- Ties together three fittings on a robot's round forearm, so that a knock on the camera stalk cannot turn the front one.
- Datum: the front face of the rear fitting. The part's axis is parallel to the forearm and 58 mm above its centre.
- The rear fitting's M6 screw reaches 11 mm forward of that face.
- The front fitting's rear face lies at 119 mm. Its M6 screw reaches back 8 mm.
- A middle clamp, from 31 to 43 mm, will be bored to suit the part. Its ear is 22 mm wide.
- Load: stalk and camera at 5 g, about 10 N sideways at the front end.
- Outdoors; 100 a year.

The part is a spacer with a thread in each end, so I take round 6061 bar, saw it a little long, face both ends in the lathe to 119 mm and tap it. The length and square ends are what matter: both end faces are pulled tight against the fittings, and a face 0.1 mm out of square across its 12 mm would throw the far end 1 mm off.

A diameter of 12 mm leaves 3 mm of metal round an M6 thread, and 5 mm on each side of the hole in the middle clamp's ear. Strength is no issue: 10 N at 119 mm gives 10 x 119 / 159 mm³ = 7.5 MPa at the threaded end.

Both threads are 15 mm deep. That clears the longer screw by 4 mm, and the bar can go in either way round.

The part in build123d (millimetres):

```python
"""Rail."""

from build123d import *

PITCH = {2: 0.4, 3: 0.5, 4: 0.7, 5: 0.8, 6: 1, 8: 1.25, 12: 1.5, 14: 3, 16: 1.5}  # ISO coarse; M12 and M16 fine, as on glands; Tr14 of ISO 2904
CORE = {2: 1.6, 3: 2.5, 4: 3.3, 5: 4.2, 6: 5, 8: 6.8, 12: 10.5, 14: 11, 16: 14.5}
BLOCK_T = 20
ROOT_X = -112
RAIL_D = 12
FRONT_CLAMP_X = -251
RAIL_L = ROOT_X - BLOCK_T - FRONT_CLAMP_X
Z = Vector(0, 0, 1)
STANDING = (Align.CENTER, Align.CENTER, Align.MIN)


def facing(point, out, across=None):
    """A place at the point, with its z along out and its x along across."""
    return Plane(origin=point, x_dir=across, z_dir=out).location


def drill(points, way, d, depth, lead=0):
    """Holes in the piece that is being built, with a lead-in chamfer if asked."""
    with Locations([facing(point, way) for point in points]):
        Cylinder(d / 2, depth, align=STANDING, mode=Mode.SUBTRACT)
        if lead:
            Cone(d / 2 + lead, d / 2, lead, align=STANDING, mode=Mode.SUBTRACT)


def tap(points, way, d, depth):
    """Blind tapped holes, drilled two pitches deeper than the thread."""
    drill(points, way, d, depth)
    drill(points, way, CORE[d], depth + 2 * PITCH[d])


with BuildPart() as rail:
    Cylinder(RAIL_D / 2, RAIL_L, align=STANDING)
    tap([(0, 0, 0)], Z, 6, 15)
    tap([(0, 0, RAIL_L)], -Z, 6, 15)

result = rail.part
```
